An oven door hangs at its middle on a swinging yoke, so that it can seat itself on the chamber. One clamp bolt pulls the yoke shut.

Seen from the front, from the door's centre:

- Hinge axis 205 mm left and door pivots at 0, upright and in one plane; bolt 202 mm right, pointing forward.
- Hinge bushes face inward at ±161.2 mm height; door bushes face outward at ±149.8 mm, with a 1 mm wear clip between them and the yoke.
- Pins: 7.9 mm, turning in the bushes and locked in the yoke by an M4 screw's tip in a groove.
- Bolt fork: welded on at mid-height, 183 mm right.
- Buffer: M4 stud, 8 mm long, at the back, 150 mm right, 156 mm up.
- Keep the 200 mm square window free.
- The door's face is 344 mm square, 27 mm behind the axes; its left edge must swivel at least 2° toward the yoke.
- Bolt pull 1.2 kN; factor 1.5 on yield.
- 400 yearly.

A U of flat bar runs above, below and to the right of the window, so nothing crosses the view. It is bent from 25 x 10 mm S355, which needs no special tool for 400 a year and welds well to the fork.

The 25 mm side lies in the direction of the pull. Each arm takes 600 N, 202 mm from the pivot. There the pin hole and its screw hole leave a section modulus of about 650 mm³, so the stress is 600 x 202 / 650 = 186 MPa, about half of yield.

Overall height is 322 mm. That leaves 0.2 mm to the hinge bushes outside and 0.2 mm to the clipped door bushes inside. The bends have an 11 mm inside radius, just over the bar's thickness.

With 12.5 mm of bar behind the axis, 14.5 mm stays free to the door, or 4.8° of swivel at its left edge.

The 8 mm pin holes are reamed in one jig so that the arms line up. M4 holes from the front lock the pins; the two at the hinge run on through at 3.3 mm, to hold the yoke for milling.

CAD program (build123d, mm):

```python
"""Yoke. The long arms spring to the height of the hinge and door bushes."""

from math import radians, tan
from build123d import *

M4 = (4, 0.7)
WIDTH = 450
STILE_X = 205
BLIND = (11, 14)  # thread and drill depths of the buffer's hole
BAR_W, YOKE_T, YOKE_H, YOKE_X, YOKE_R, BAR_EDGE, END_R = 25, 10, 322, 183, 16, 1, 6
BORE = 8
BUFFER_X = 150
CUT = Mode.SUBTRACT
FWD = Rot(90, 0, 0)
AFT = Rot(-90, 0, 0)


def rod(d, z0, z1, mode=Mode.ADD):
    with Locations((0, 0, (z0 + z1) / 2)):
        Cylinder(d / 2, z1 - z0, mode=mode)


def cone(d0, d1, z0, z1, mode=Mode.ADD):
    with Locations((0, 0, (z0 + z1) / 2)):
        Cone(d0 / 2, d1 / 2, z1 - z0, mode=mode)


def blind_hole(d, depth):
    rod(d, -depth, 0, CUT)
    cone(0, d, -depth - d / 2 / tan(radians(59)), -depth, CUT)


def core(thread):
    return round(thread[0] - thread[1], 1)


def tapped_hole(thread, length, depth):
    blind_hole(core(thread), depth)
    rod(thread[0], -length, 0, CUT)


tip, bow, arm = -STILE_X - BAR_W / 2, YOKE_X - YOKE_T / 2, (YOKE_H - YOKE_T) / 2
with BuildPart() as p:
    with BuildLine(Plane.XZ):
        FilletPolyline((tip, -arm), (bow, -arm), (bow, arm), (tip, arm), radius=YOKE_R)
    with BuildSketch(Plane.YZ.offset(tip)), Locations((0, -arm)):
        RectangleRounded(BAR_W, YOKE_T, BAR_EDGE)
    sweep()
    with BuildSketch(), Locations((tip, 0)):
        RectangleRounded(WIDTH, BAR_W + 0.02, END_R, align=(Align.MIN, Align.CENTER))
    extrude(amount=YOKE_H, both=True, mode=Mode.INTERSECT)
    with Locations((-STILE_X, 0), (0, 0)):
        Hole(BORE / 2)
    screws = [Pos(x, 0, z) * FWD for x in (-STILE_X, 0) for z in (arm, -arm)]
    with Locations(screws):
        rod(M4[0], 0, BAR_W, CUT)
    with Locations(screws[:2]):  # run on through, to hold the yoke for milling
        Hole(core(M4) / 2)
    with Locations(Pos(BUFFER_X, BAR_W / 2, arm) * AFT):
        tapped_hole(M4, *BLIND)

result = p.part
```
